This is the main deck of a folding quadcopter. Electronics stand on it and four arms swing beneath it. Datum: centre of the board stack, x forward, y left, in mm.

- Arm pivots: 6 mm sleeves with necks knurled to 6.2, held here at (±42.5, ±32).
- Stop pins, 4 × 8 with edges rounded to 0.2, at (±33.6, ±26.4). They cross a 5 mm arm layer into this plate and the one below, and must not escape upwards.
- M3 standoffs: (±42, ±14), (91.5, ±12), (−91.5, ±10.5).
- Flight boards: 30.5 square, M3.
- Video transmitter centred at x −67.5: 20 and 25.5 square M2, 30.5 square M3.
- Camera plates: tabs 5 × 2.5 at (85, ±10.85).
- Spacers below: 2.5 mm countersunk screws, flush, at (±22, 0) and (±29.5, ±11).
- Each arm pushes up with 82 N, 10.5 outboard of its pivot. A stop pin may push sideways with 500 N.
- Folded width limit 100. Outdoor use, light rain. Low price and mass.
- 2,000 a year.

Everything here meets one flat deck, so I rout it from 2.5 mm phenolic laminate, which is cheap and needs no dedicated tool. The plate runs about 192 mm from nose to tail, and four lobes reach out over the arm roots to take their upward push. Across the lobes it is 86 mm wide.

The pivot holes are 6.1 mm; the sleeves' knurls bite into them. The stop pins stand in blind seats, 1.5 mm deep from below, so the remaining 1 mm keeps them in. Each pin is glued in with epoxy, against the floor of its seat. With seats 1.7 mm deep in both plates, a loose pin could drop 0.4 mm and bear on only 1.1 mm here, where 500 N gives 114 MPa, above the 100 MPa I allow. I ask the designer of the plate below for seats 1.9 mm deep. The pin then bears on 1.3 mm in each plate, at 96 MPa, and still has 0.4 mm free below its lower end.

Countersinks put the spacer screws flush under the electronics. The camera slots have 0.1 mm of play on each side across the sheet, and relieved corners that let square tabs in. Ears at the tail carry the 30.5 mm transmitter pattern, and windows beside a 7 mm spine save mass.

The model, in build123d:

```python
"""Middle plate."""

import math
from build123d import *

PLATE_T = 2.5
PIVOT_X, PIVOT_Y = 42.5, 32
SPREAD = 52  # an open arm's angle to the body; folded, it lies parallel
STOP_ORBIT, STOP_WAY = 10.5, 212  # from the front left pivot
STOP_D = 4
STOP_SEAT_DEPTH = 1.5  # the pin is glued in against its floor; 1.9 in the plate below leaves 0.4 free under the pin
M2_HOLE = 2.1
M3_HOLE = 3.2
PIVOT_HOLE = 6.1  # finish-milled for the bought 6 mm sleeve
SINK_ANGLE, LEAD_IN = 90, 0.3
LOCK_HOLE, LOCK_SINK_D = 2.7, 5
NOSE_POST = (91.5, 12)
INNER_POST = (42, 14)
TAIL_POST = (-91.5, 10.5)
LOCK_SCREW_MID = (22, 0)
LOCK_SCREW_SIDE = (29.5, 11)
STACK_PITCH = 30.5  # 30.5 x 30.5 M3 flight stack
VTX_X = -67.5
VTX_PATTERNS = [(20, M2_HOLE), (25.5, M2_HOLE), (30.5, M3_HOLE)]  # standard video transmitter squares
HEXAGON_R = 7.5
EDGE_R = 1
INSIDE_R = 1.5
LOBE_R = 2
BLEND_R = 3
ROOT_HALF = 9.2
ROOT_FRONT = 3
LOBE_L, LOBE_TIP_HALF = 10.5, 4.7
WAIST = (14, 21, 10)
NECK = (47.5, 20.5, LOBE_R)
NOSE_HALF = 15.7
NOSE_EAR = [(95, NOSE_HALF, LOBE_R), (96.5, 9, INSIDE_R)]
MIDDLE_NOSE = [(55.5, NOSE_HALF, BLEND_R), *NOSE_EAR, (91.5, 6.5, INSIDE_R)]
DECK_HALF, EAR_HALF, TAIL_END_HALF = 15.5, 19, 14.5
MIDDLE_TAIL = [(-46.5, EAR_HALF, LOBE_R), (-54.5, EAR_HALF, EDGE_R), (-58, DECK_HALF, INSIDE_R), (-77, DECK_HALF, INSIDE_R), (-80.5, EAR_HALF, EDGE_R),
               (-85, EAR_HALF, EDGE_R), (-89, TAIL_END_HALF, INSIDE_R), (-94, TAIL_END_HALF, INSIDE_R), (-96, 8, INSIDE_R), (-91, 5, INSIDE_R)]
SPINE = 3.5
WINDOW_R = 0.9
CAMERA_WINDOW = [(69.5, SPINE), (81, SPINE), (75.5, 9.5), (64, 9.5)]
MIDDLE_WINDOWS = [
    [(-88, SPINE), (-77, SPINE), (-82.5, 9.5), (-88, 7.5)],
    [(VTX_X, 4), (VTX_X + 6, 10.5), (VTX_X - 6, 10.5)],
    [(-56, SPINE), (-42, SPINE), (-47, 12.5)],
    [(46, SPINE), (61.5, SPINE), (55, 9.5), (48.5, 9.5)],
    CAMERA_WINDOW,
]
CAMERA_GAP = 19  # 19 mm micro camera
CAMERA_FIT, TAB_FIT = 0.1, 0.05  # play of a tab on each side in its slot, across the sheet and along it
CAMERA_Y = CAMERA_GAP / 2 + CAMERA_FIT + PLATE_T / 2
TAB_X, TAB_W = 85, 5
SLOT_RELIEF_D = 1.3  # lets the square corners of a tab in
STANDING = (Align.CENTER, Align.CENTER, Align.MIN)


def on_arm(u, v, angle=SPREAD):
    """Where a point of the front left arm lies in the frame, with the arm at that angle to the body."""
    turn = math.radians(angle)
    return PIVOT_X + u * math.cos(turn) - v * math.sin(turn), PIVOT_Y + u * math.sin(turn) + v * math.cos(turn)


def right(points):
    """The same points on the other side of the centre line, in reverse order."""
    return [(x, -y, *rest) for x, y, *rest in reversed(points)]


def rear(points):
    """The same points behind the stack, in reverse order."""
    return [(-x, y, *rest) for x, y, *rest in reversed(points)]


def pair(point):
    return [point, *right([point])]


def fore_and_aft(points):
    return [*points, *rear(points)]


def all_round(point):
    """A point at the front left, then at the front right, rear right and rear left."""
    return fore_and_aft(pair(point))


def profile(corners):
    """A face through corners (x, y, radius)."""
    with BuildSketch() as sketch:
        Polygon(*[(x, y) for x, y, _ in corners], align=None)
        for x, y, radius in corners:
            if radius:
                fillet(sketch.vertices().sort_by_distance((x, y, 0))[0], radius)
    face = sketch.face()
    return face if face.normal_at().Z > 0 else -face


def windows(row):
    """A row of windows and its mirror image."""
    return [profile([(x, y, WINDOW_R) for x, y in side]) for window in row for side in (window, right(window))]


PIVOTS = all_round((PIVOT_X, PIVOT_Y))
STOPS = all_round(on_arm(STOP_ORBIT, 0, STOP_WAY))
INNER_POSTS = all_round(INNER_POST)
END_POSTS = [*pair(NOSE_POST), *pair(TAIL_POST)]
STACK = all_round((STACK_PITCH / 2, STACK_PITCH / 2))
LOCK_SCREWS = [LOCK_SCREW_MID, *pair(LOCK_SCREW_SIDE)]
TABS = pair((TAB_X, CAMERA_Y))
LOBE = [WAIST, (*on_arm(ROOT_FRONT, ROOT_HALF), BLEND_R), (*on_arm(LOBE_L, LOBE_TIP_HALF), LOBE_R),
        (*on_arm(LOBE_L, -LOBE_TIP_HALF), LOBE_R), (*on_arm(ROOT_FRONT, -ROOT_HALF), BLEND_R)]


def centre_opening():
    with BuildSketch() as opening:
        RegularPolygon(HEXAGON_R, 6)
        fillet(opening.vertices(), WINDOW_R)
    return opening.sketch


def tab_slots():
    """Slots for the camera plates' tabs, their corners relieved sideways."""
    length, width = TAB_W + 2 * TAB_FIT, PLATE_T + 2 * CAMERA_FIT
    with BuildSketch() as slots:
        with Locations(*TABS):
            Rectangle(length, width)
            with GridLocations(length - SLOT_RELIEF_D, width, 2, 2):
                Circle(SLOT_RELIEF_D / 2)
    return slots.sketch


half = [*MIDDLE_TAIL[::-1], *rear(LOBE), *LOBE, NECK, *MIDDLE_NOSE]
with BuildPart() as plate:
    extrude(profile([*half, *right(half)]), PLATE_T)
    extrude(windows(MIDDLE_WINDOWS), PLATE_T, mode=Mode.SUBTRACT)
    extrude(tab_slots(), PLATE_T, mode=Mode.SUBTRACT)
    extrude(centre_opening(), PLATE_T, mode=Mode.SUBTRACT)
    with Locations((0, 0, PLATE_T)), Locations(*PIVOTS):
        CounterSinkHole(PIVOT_HOLE / 2, PIVOT_HOLE / 2 + LEAD_IN, counter_sink_angle=SINK_ANGLE)
    with Locations(*STOPS):
        Cylinder(STOP_D / 2, STOP_SEAT_DEPTH, align=STANDING, mode=Mode.SUBTRACT)
    with Locations(*INNER_POSTS, *END_POSTS, *STACK):
        Hole(M3_HOLE / 2)
    for pitch, hole in VTX_PATTERNS:
        with Locations((VTX_X, 0)), GridLocations(pitch, pitch, 2, 2):
            Hole(hole / 2)
    with Locations((0, 0, PLATE_T)), Locations(*fore_and_aft(LOCK_SCREWS)):
        CounterSinkHole(LOCK_HOLE / 2, LOCK_SINK_D / 2, counter_sink_angle=SINK_ANGLE)

result = plate.part
```
